This terminal carries the fixed contact of a 15 A boat switch and takes the current out to the load's wire. Datum: the contact's centre, on the inner face of the plastic floor; y along the switch.

- Contact: silver rivet, 5 mm face, 2.5 mm shank, facing up. The floor has a pocket for its tail, 1 mm deep and 6.95 mm wide, which runs from y = 2.2 back into the outlet's slot and so clears a bend there.
- Outlet: a standard 6.3 x 0.8 push-on tab, pointing straight down at y = −4.2 through a slot of 6.8 x 0.9 mm in the 2.4 mm floor.
- Pushing on the wire: 80 N upwards. Pulling it off must not shift the contact.
- A resistor's 0.5 mm lead, to be soldered, runs from y = 0 towards +y at x = 6.55, its underside 0.8 mm above the floor.
- Side walls at x = ±8.7; pegs 2.4 mm thick stand on the floor at x = ±7.5, y = −5.5.
- Sea air; 80,000 a year.

Contact and tab face at right angles, so a strip of 0.8 mm brass is bent once, with an inner radius of one thickness. A progressive die makes it, and silver plating keeps the joints good in sea air. Even beside its latch hole, with 4.65 x 0.8 mm left, the tab carries 15 A at 4 A/mm².

The foot lies flat on the floor under the contact, but its back edge is at y = −2.4 and the wire pulls at y = −4.2. On its own, such a foot tips about that edge under a pull until the tab jams in its slot: 0.1 mm of play over 1.6 mm of height lets the contact, 2.4 mm from that edge, lift by 0.15 mm. So an arm on each side of the tab, from x = 4 to 6 and from −4 to −6, reaches back to y = −6, past the pull and 0.3 mm clear of the pegs. At 80 N the arms' roots see 40 N x 1.8 mm / 0.213 mm³ = 340 MPa, so the brass is half-hard, which yields at about 360 MPa. The arms flex enough to raise the contact by some 0.025 mm during the pull, and then spring back.

The foot is 13.6 mm wide, just enough to reach under the resistor's lead, and its front edge at y = 3.5 gives that lead 3.5 mm of solder.

Against the push, a lug is staked out of each edge of the tab under the floor. Each bears on about 0.88 x 0.8 mm of plastic beside the slot: 80 N / 1.4 mm² = 57 MPa, which glass-filled plastic can take. The tab has a 1.7 mm latch hole and 1 mm corners at its tip.

The model, in CadQuery:

```python
"""Load terminal. The foot carries the fixed contact at its origin; the tab is bent down through the base."""

import cadquery as cq

TAB_W, TAB_T, TAB_L, TAB_TIP, TAB_HOLE, TAB_HOLE_AT = 6.35, 0.8, 8.5, 1, 1.7, 4.5  # IEC 61210 push-on tab 6.3 x 0.8
CONTACT_HOLE = 2.6
BASE_T = 2.4
FOOT_W, FOOT_FRONT, FOOT_BACK, FOOT_BEND, BEND_R = 13.6, 3.5, 2.4, 3, 0.8
ARM_X, ARM_W, ARM_BACK = 5, 2, 6  # between the tab and the floor's pegs; half-hard brass


def both_sides(right):
    """The corners of a symmetric outline, from those up its right side."""
    return [*right, *((-x, y) for x, y in reversed(right))]


def tab_side(tip, root):
    """The corners up the right side of a push-on tab that points down y."""
    return [(TAB_W / 2 - TAB_TIP, tip), (TAB_W / 2, tip + TAB_TIP), (TAB_W / 2, root)]


LUG_W, LUG_H = 1.1, 0.8  # staked out of the tabs' edges under the base
TAB_END = -BASE_T - LUG_H - TAB_L

tab_y = -FOOT_BEND - BEND_R - TAB_T / 2
tab_back, tab_front = tab_y - TAB_T / 2, tab_y + TAB_T / 2

bend = (
    cq.Workplane("YZ")
    .moveTo(0, TAB_T)
    .lineTo(-FOOT_BEND, TAB_T)
    .tangentArcPoint((tab_back, -BEND_R), relative=False)
    .lineTo(tab_back, -BASE_T)
    .lineTo(tab_front, -BASE_T)
    .lineTo(tab_front, -BEND_R)
    .tangentArcPoint((-FOOT_BEND, 0), relative=False)
    .lineTo(0, 0)
    .close()
    .extrude(TAB_W / 2, both=True)
)

tab = (
    cq.Workplane("XZ", origin=(0, tab_y, 0))
    .polyline(both_sides(tab_side(TAB_END, -BASE_T)))
    .close()
    .moveTo(0, TAB_END + TAB_HOLE_AT)
    .circle(TAB_HOLE / 2)
    .extrude(TAB_T / 2, both=True)
)

lugs = (
    cq.Workplane("XY", origin=(0, tab_y, -BASE_T))
    .rect(TAB_W + 2 * LUG_W, TAB_T)
    .extrude(-LUG_H)
)

foot = (
    cq.Workplane("XY")
    .center(0, (FOOT_FRONT - FOOT_BACK) / 2)
    .rect(FOOT_W, FOOT_FRONT + FOOT_BACK)
    .extrude(TAB_T)
)

arms = (  # bear on the floor behind the tab, so that a pull on the wire can't tip the foot
    cq.Workplane("XY")
    .pushPoints([(side * ARM_X, -ARM_BACK / 2) for side in (-1, 1)])
    .rect(ARM_W, ARM_BACK)
    .extrude(TAB_T)
)

contact_hole = cq.Workplane("XY").circle(CONTACT_HOLE / 2).extrude(TAB_T)

result = bend.union(tab).union(lugs).union(foot).union(arms).cut(contact_hole)
```
